When a robot joint loses power, four stop pins rise and must catch its spinning motor shaft. Design the piece on the shaft that they catch.

- Shaft: 35 mm diameter with six flats, 32.5 mm across. A 39 mm shoulder lies below; a circlip groove leaves 2 mm of height.
- Stop pins: four, 4 mm in diameter, evenly on a 24 mm radius. They rise to 1.5 mm above the shoulder.
- Fixed screw heads stand outside, so nothing may turn beyond 27.1 mm radius.
- The shaft should turn no more than 90° from rest before it is caught.
- At full speed, up to 3,030 rpm, the blow may reach 3 kN on each pin.
- It must come off for service.
- 3,000 a year.

Four teeth for four pins means that all of them strike together and share the blow, and the shaft is caught within a quarter turn.

The piece is flat and 2 mm thick, so it is laser cut from C45 and then hardened. Each tooth is 6 mm wide. With 3 kN acting 2.6 mm outside the root circle, bending is 7,800 / 12 = 650 MPa. Untreated C45 would yield at that; hardened, it has a margin. The roots have 0.75 mm fillets.

The tips reach 26.1 mm radius, which covers the pins' centres and stays 1 mm inside the screw heads. The root circle, at 21.4 mm, clears the pins by 0.6 mm. The hole fits 16 straight splines on the shaft, 3 mm wide and 1.2 mm deep, with 0.05 mm of play on each side, so the ratchet slides off once the circlip is out. How the splines wear under repeated blows, and whether the hub cracks from the corners of their grooves, has to be tested.

On the shaft's six flats, the hub wouldn't bear the full blow. Four times 3 kN at 24 mm is 288 N m, or 48 N m on each flat; even at the flat's edge, 6.5 mm from its middle, that takes 7.4 kN, which wedges the hub outward. Between the hole and the root circle only 3.85 x 2 mm of steel holds it, at 960 MPa of pull, and bending adds more than that again, which is too much for hardened C45 too. The splines' sides touch over 1.15 x 2 mm each, take the 17 kN at about 460 MPa and don't wedge.

The hub's wall still bends. Each tooth hands 1.5 kN to the wall on either side, 4.5 mm outside the wall's middle: 6.8 N m, which falls to nothing half way to the next tooth. As the teeth start at 45° and 16 is a multiple of eight, every tooth stands over the middle of a groove, and the next groove thins the wall only 17° further on. About 4.2 N m and 0.9 kN are left there, which make 840 MPa of bending and 120 MPa of pull. The ratchet is therefore tempered to no less than 45 HRC, at which C45 yields at about 1,200 MPa.

The shaft's designer is asked for the 16 splines in place of the flats, hardened too, with grooves that run from the shoulder to the top of the 35 mm seat.

The part in OpenSCAD (millimetres):

```openscad
// Ratchet large.

$fn = 192;
eps = 0.01;

shaft_r = 17.5;
root_r = 21.4;
tip_r = 26.1;
tooth_w = 6;
STOPS = 4;
TEETH = STOPS;
RATCHET_T = 2;
SPLINES = 16;  // on the shaft; a multiple of twice the teeth, so that each tooth, from 45 degrees on, stands over a groove
SPLINE_W = 3;
SPLINE_H = 1.2;
fillet_r = 0.75;  // at the roots of the teeth

// A disc with count bars of width w that stand out from root to tip
module toothed(root, tip, count, w, start = 0) {
    circle(root);
    intersection() {
        circle(tip);
        for (i = [0 : count - 1])
            rotate(start + i * 360 / count)
                translate([0, -w / 2])
                    square([tip + 1, w]);
    }
}

difference() {
    linear_extrude(RATCHET_T)
        offset(r = -fillet_r) offset(delta = fillet_r)
            toothed(root_r, tip_r, TEETH, tooth_w, 45);
    translate([0, 0, -eps])
        linear_extrude(RATCHET_T + 2 * eps)
            toothed(shaft_r - SPLINE_H + 0.05, shaft_r + 0.05, SPLINES, SPLINE_W + 0.1);
}
```
